We need the flexible layer for half of a gripping cage: one centre plate and six legs, 60 degrees apart, each with a hinge at the plate and one at the foot. Two halves meet foot to foot.

Datum is the middle of the plate's film. The plate carries a 5.8 mm sealed actuator end on one face and a 6.2 mm cap on the other, so keep the root hinges outside 3.1 mm radius. The foot's film lies 3.805 mm above the plate and ends at 4.72 mm radius. Links lean 14 degrees from the axis when gripping and move between 8 and 16.4 degrees.

Rigid skins are bonded to both faces, up to 0.15 mm from each hinge line. A leg carries up to 0.1 N when its foot is pressed right in. The 18 working hinges of a whole cage may add at most 0.4 N/mm along the axis. Make 80 a year.

With strokes of hundredths of a millimetre, pinned hinges would lose the motion in play. One continuous film has none. I use 0.025 mm PET, pressed between the skins, laser cut with them and then creased.

Thickness decides the stiffness, because it counts by its cube. At 0.025 mm the cage's hinges add about 0.3 N/mm; at 0.05 mm they would add eight times that. Strength suffices, but with little to spare. A leg's 0.1 N meets the plate's film crosswise, up to 0.15 mm beyond the skins: 0.015 N·mm on a section modulus of 1.61 × 0.025² / 6 mm³ is 89 MPa in bending, and PET film yields at about 100 MPa.

The plate is a regular twelve-sided figure, 6 mm across flats. Every second side carries an arm as wide as that side, 1.61 mm, so each root hinge runs straight along a full edge. The root lines lie at 3.15 mm radius, just clear of the cap. At 14 degrees the knees then come to 4.10 mm, and the tabs run on to 4.72 mm. The folds have a 0.15 mm inside radius.

The model, in CadQuery:

```python
"""Hinge film."""

import math
import cadquery as cq

PIPE_BORE = 9.8
ANCHOR_SETS = {9: (5.5, 0.12), 9.2: (5.6, 0.15), 9.4: (5.7, 0.15), 9.6: (5.8, 0.18), 9.8: (6, 0.18), 10: (6, 0.18)}
PLATE_AF, SHELL_TIP = ANCHOR_SETS[PIPE_BORE]  # across a centre plate's flats, and of silicone beyond the tabs' ends
LEAN = 14  # of a link from the axis
PRESTRETCH = 0.05  # of an anchor roll as the pipe presses the feet in
ANCHOR_ROLL_L = 7
LEGS = 6
CARBON_T, ADHESIVE_T = 0.1, 0.0125
SKIN_T = CARBON_T + ADHESIVE_T
FILM_T = 0.025  # thin enough that the 18 hinges that bend take only an eighth of the roll's force
LAMINATE_T = 2 * SKIN_T + FILM_T
LINK_W = PLATE_AF * math.tan(math.pi / (2 * LEGS))  # a plate is twelve-sided, and every second side carries an arm
SETBACK = 0.15  # of the skins from each hinge line
FOLD_R = 0.15  # inside a film hinge
BOND_T = 0.04  # the glue between two tabs
FOOT_T = 2 * LAMINATE_T + BOND_T
TAPE_T, INSULATOR_T = 0.05, 0.05  # bonding and insulating discs, which cover the whole plate
CONTACT_T = 0.2
SEALED_L = ANCHOR_ROLL_L + 2 * (CONTACT_T + INSULATOR_T)
ANCHOR_L = SEALED_L + PRESTRETCH + 2 * (TAPE_T + LAMINATE_T)
ROOT_R = PLATE_AF / 2 + SETBACK
RISE = (ANCHOR_L - FOOT_T) / 2  # of the film from plate to foot
KNEE_R = ROOT_R + RISE * math.tan(math.radians(LEAN))
TIP_R = PIPE_BORE / 2 - SHELL_TIP


def corner(x, z):
    return cq.selectors.NearestToPointSelector((x, 0, z))


half_t = FILM_T / 2
miter = half_t * math.tan(math.radians((90 - LEAN) / 2))

arm = (
    cq.Workplane("XZ")
    .polyline(
        [
            (PLATE_AF / 2, -half_t),
            (ROOT_R + miter, -half_t),
            (KNEE_R + miter, RISE - half_t),
            (TIP_R, RISE - half_t),
            (TIP_R, RISE + half_t),
            (KNEE_R - miter, RISE + half_t),
            (ROOT_R - miter, half_t),
            (PLATE_AF / 2, half_t),
        ]
    )
    .close()
    .extrude(LINK_W / 2, both=True)
    # inside of the folds
    .edges("|Y")
    .edges(corner(ROOT_R - miter, half_t) + corner(KNEE_R + miter, RISE - half_t))
    .fillet(FOLD_R)
    # outside of the folds
    .edges("|Y")
    .edges(corner(ROOT_R + miter, -half_t) + corner(KNEE_R - miter, RISE + half_t))
    .fillet(FOLD_R + FILM_T)
)

film = cq.Workplane("XY").polygon(2 * LEGS, PLATE_AF, circumscribed=True).extrude(FILM_T / 2, both=True)
for i in range(LEGS):
    film = film.union(arm.rotate((0, 0, 0), (0, 0, 1), i * 360 / LEGS))

result = film
```
